Cover for the push-button valves on the handle of a lifting aid.

The valve block is 200 by 64 mm and 54 mm high, and sits on the floor of a steel yoke. From the middle of its top:
- two grip buttons, 22 mm, at (±72, −15)
- two shrouded release buttons, 28 mm, at (±72, 15)
- a stop button, 36 mm, at the centre
- two switches, 22 mm, at (±38, 0)
- M4 screws through the block at (±92, ±24), which also hold the cover

The yoke's upright ends stand 236 mm apart. Air tubes leave the block at one end and must stay free. The cover hides the block's long sides, survives knocks from hands and cartons, and comes off for service. Sixty a year.

The ends must stay open for tubes and only the long sides need hiding, so a channel with two folds does it. I cut it from 1.52 mm DC01, which folds cleanly and takes paint. All the holes are cut flat, before folding.

It is 226 mm long, which leaves 5 mm to each end of the yoke. Outside it is 75 mm wide, so the block has 4 mm of air on both flanks. The flanges are 54 mm deep and end 1.5 mm above the yoke's floor. The cover therefore rests on the block and not on its own edges.

Each button's hole is 0.5 mm larger than the button. The tightest place is between a grip and a release button, where 4.5 mm of sheet remain. Four 4.5 mm holes take the screws that already hold the valve block, so the cover needs no fixings of its own.

CAD program (build123d, mm):

```python
"""Fascia. Lies on its face: the outside is on z = 0, the flanges point up, and y runs opposite to the brief's."""

from build123d import *

SHEET = 1.52
CLEAR = {4: 4.5, 5: 5.5, 6: 6.6, 8: 9, 10: 11, 12: 13.5, 16: 18}
BANK_SCREW = (92, 24)
BUTTON_D = 22
SHROUD_D = 28
MUSHROOM_D = 36
SWITCH_X, BUTTON_X, BUTTON_Y = 38, 72, 15  # the stop in the middle, brake and roll switches beside it, a grip and a release button at each end
FASCIA_L = 226
FASCIA_W = 75
FASCIA_D = 54
PANEL_PLAY = 0.5
UP, DOWN = (Align.CENTER, Align.CENTER, Align.MIN), (Align.CENTER, Align.CENTER, Align.MAX)
SIDE = Rot(90, 0, 0)
CUT = Mode.SUBTRACT


def corners(x, y):
    return [(i * x, j * y) for i in (-1, 1) for j in (-1, 1)]


def drilled(places, d, depth):
    with Locations(*places):
        Cylinder(d / 2, depth, align=DOWN, mode=CUT)


def on(z, places):
    return [Pos(0, 0, z) * (p if isinstance(p, Location) else Pos(*p)) for p in places]


def tray(length, width, depth, t, sides=(0, 90, 180, 270)):
    """Sheet lying on z = 0 with flanges folded up toward these directions, bend radius t; outside sizes."""
    inset = {side: 2 * t if side in sides else 0 for side in (0, 90, 180, 270)}
    with BuildPart() as sheet:
        with Locations(((inset[180] - inset[0]) / 2, (inset[270] - inset[90]) / 2)):
            Box(length - inset[0] - inset[180], width - inset[90] - inset[270], t, align=UP)
        for side in sides:
            out, half = (length / 2, width / 2) if side % 180 == 0 else (width / 2, length / 2)
            left, right = inset[(side + 90) % 360], inset[(side - 90) % 360]
            turn = Rot(0, 0, side)
            with BuildSketch(Plane(turn * Pos(out - 2 * t, half - left, 2 * t) * SIDE)):
                Circle(2 * t)
                Circle(t, mode=CUT)
                Rectangle(2 * t, 2 * t, align=(Align.MIN, Align.MAX), mode=Mode.INTERSECT)
            extrude(amount=2 * half - left - right)
            with Locations(turn * Pos(out - t / 2, 0.3 * (right - left), 2 * t)):
                Box(t, 2 * half - 0.6 * (left + right), depth - 2 * t, align=UP)
    return sheet.part


GRIP_BUTTONS, RELEASE_BUTTONS = ([(k * BUTTON_X, y) for k in (-1, 1)] for y in (-BUTTON_Y, BUTTON_Y))
SWITCHES = [(k * SWITCH_X, 0) for k in (-1, 1)]

with BuildPart() as fascia:
    add(tray(FASCIA_L, FASCIA_W, FASCIA_D, SHEET, (90, 270)))
    for points, d in ((GRIP_BUTTONS + SWITCHES, BUTTON_D), (RELEASE_BUTTONS, SHROUD_D), ([(0, 0)], MUSHROOM_D)):
        drilled(on(SHEET, [(x, -y) for x, y in points]), d + PANEL_PLAY, SHEET)
    drilled(on(SHEET, corners(*BANK_SCREW)), CLEAR[4], SHEET)

result = fascia.part
```
